Three cameras on an outdoor robot each need a front that holds the lens, its glass and two lamps as one unit. 90 a year. Sizes are from the lens axis.

- Camera: barrel with an M30×1.5 thread, which screws in behind the glass.
- Glass: 38 mm diameter, 3 mm thick, glued in and protected from knocks.
- Lamps: M20×1.5, rim 25 mm in diameter and 4 mm high, body 11 mm long behind the rim. One goes on each side of the lens. Their leads must reach the space round the camera's barrel.
- Carrier behind: a flat face at least 76 wide, from at least 30 below to 28 above the axis, with M3 threads at (±26, ±22) and a bore of at least 40 mm round the barrel.
- Nothing may stand higher than 28 above the axis. Rain, mud and branches.

The lamp sets the depth: 4 mm for its rim, 11 for its body and 6 for a lead behind it make 21, so the bezel is milled from 22 mm plate. 6061 takes the fine threads and anodises well.

The lamps sit 46 mm to each side and 9 mm above the lens axis. Only a band 38 mm high is needed round them, so the front is a T: 130 mm wide above and 70 below. Each lamp keeps 6 mm of metal outside its 26 mm recess.

In the middle, a 40 mm recess 5 mm deep takes the glass, with 1 mm round it for glue. The glass then lies 2 mm behind the front face, out of reach of flat knocks. The M30 thread follows. Across the back, a groove 12 wide and 6 deep leads from both lamps to the barrel. Its ends reach past a 76 mm carrier and need filling with sealant after wiring. Four M3 screws sit in 4 mm counterbores.

CAD program (FreeCAD, mm):

```python
"""Bezel."""

import math
import FreeCAD as App
import Part
from FreeCAD import Vector

FORE = Vector(1, 0, 0)
SIDES = (-1, 1)  # right, left
CLEARANCE = {3: 3.4, 4: 4.5, 5: 5.5, 6: 6.6, 8: 9, 10: 11, 12: 13.5}
WELL = {3: 6.5, 4: 8, 5: 10, 6: 11, 8: 14, 10: 18, 12: 20}


def corners(a, b):
    return [(i * a, j * b) for i in SIDES for j in SIDES]


BEZEL_T = 22
BEZEL_HALF = 65
CAMERA_HALF = 38
CAMERA_LOW = -32
CAMERA_TOP = 28
LENS_THREAD, LAMP_THREAD, LAMP_AT, WINDOW = (30, 1.5), (20, 1.5), (46, 9), (38, 3)
LEAD_WAY = (12, 6)
BEZEL_SCREWS = (3, [Vector(BEZEL_T - 4, y, z) for y, z in corners(26, 22)])


def outline(*points):
    """A closed outline through corners (y, z, radius)."""
    ends, arcs = [], []
    for before, corner, after in zip(points[-1:] + points[:-1], points, points[1:] + points[:1]):
        at, size = Vector(0, corner[0], corner[1]), corner[2]
        a = (Vector(0, before[0], before[1]) - at).normalize()
        b = (Vector(0, after[0], after[1]) - at).normalize()
        half = a.getAngle(b) / 2
        back = size / math.tan(half)
        start, end = at + a * back, at + b * back
        middle = at + (a + b).normalize() * (size / math.sin(half) - size)
        ends.append((start, end))
        arcs.append(Part.Arc(start, middle, end).toShape())
    edges = []
    for arc, p, q in zip(arcs, ends, ends[1:] + ends[:1]):
        edges += [arc, Part.LineSegment(p[1], q[0]).toShape()]
    return Part.Face(Part.Wire(edges))


def bore(places, *steps, chamfer=0):
    """Stepped holes back from the places: steps of (diameter, depth), with a chamfer at the mouth."""
    first, depth = steps[0][0] / 2, 0
    points = [(0, 0), (first + chamfer, 0)]
    if chamfer:
        points.append((first, -chamfer))
    for d, end in steps:
        if depth:
            points.append((d / 2, -depth))
        points.append((d / 2, -end))
        depth = end
    points += [(0, -depth), (0, 0)]
    holes = []
    for p in places:
        section = Part.Face(Part.makePolygon([p + Vector(x, 0, r) for r, x in points]))
        holes.append(section.revolve(p, FORE, 360))
    return holes


def clear(screws, grip, well):
    """Clearance holes for a set of screws, under a counterbore."""
    d, places = screws
    return bore([p + FORE * well for p in places], (WELL[d], well), (CLEARANCE[d], well + grip))


def make_bezel():
    low, wing = CAMERA_LOW + 1, LAMP_AT[1] - 19
    half = [(CAMERA_HALF - 3, low, 4), (CAMERA_HALF - 3, wing, 5), (BEZEL_HALF, wing, 9), (BEZEL_HALF, CAMERA_TOP, 9)]
    bezel = outline(*half, *[(-y, z, r) for y, z, r in half[::-1]]).extrude(FORE * BEZEL_T)
    # the lead way ends inside the lamp bores
    lead_way = Part.makeBox(LEAD_WAY[1], 2 * LAMP_AT[0], LEAD_WAY[0],
                            Vector(0, -LAMP_AT[0], LAMP_AT[1] - LEAD_WAY[0] / 2))
    bezel = bezel.cut(lead_way)
    bezel = bezel.cut(bore([Vector(BEZEL_T, 0, 0)],
                           (WINDOW[0] + 2, WINDOW[1] + 2), (LENS_THREAD[0], BEZEL_T), chamfer=1.5))
    bezel = bezel.cut(bore([Vector(BEZEL_T, j * LAMP_AT[0], LAMP_AT[1]) for j in SIDES],
                           (26, 4), (LAMP_THREAD[0], BEZEL_T), chamfer=1))
    bezel = bezel.cut(clear(BEZEL_SCREWS, BEZEL_T, well=4))
    return bezel.removeSplitter()


result = make_bezel()
Part.show(result)
```
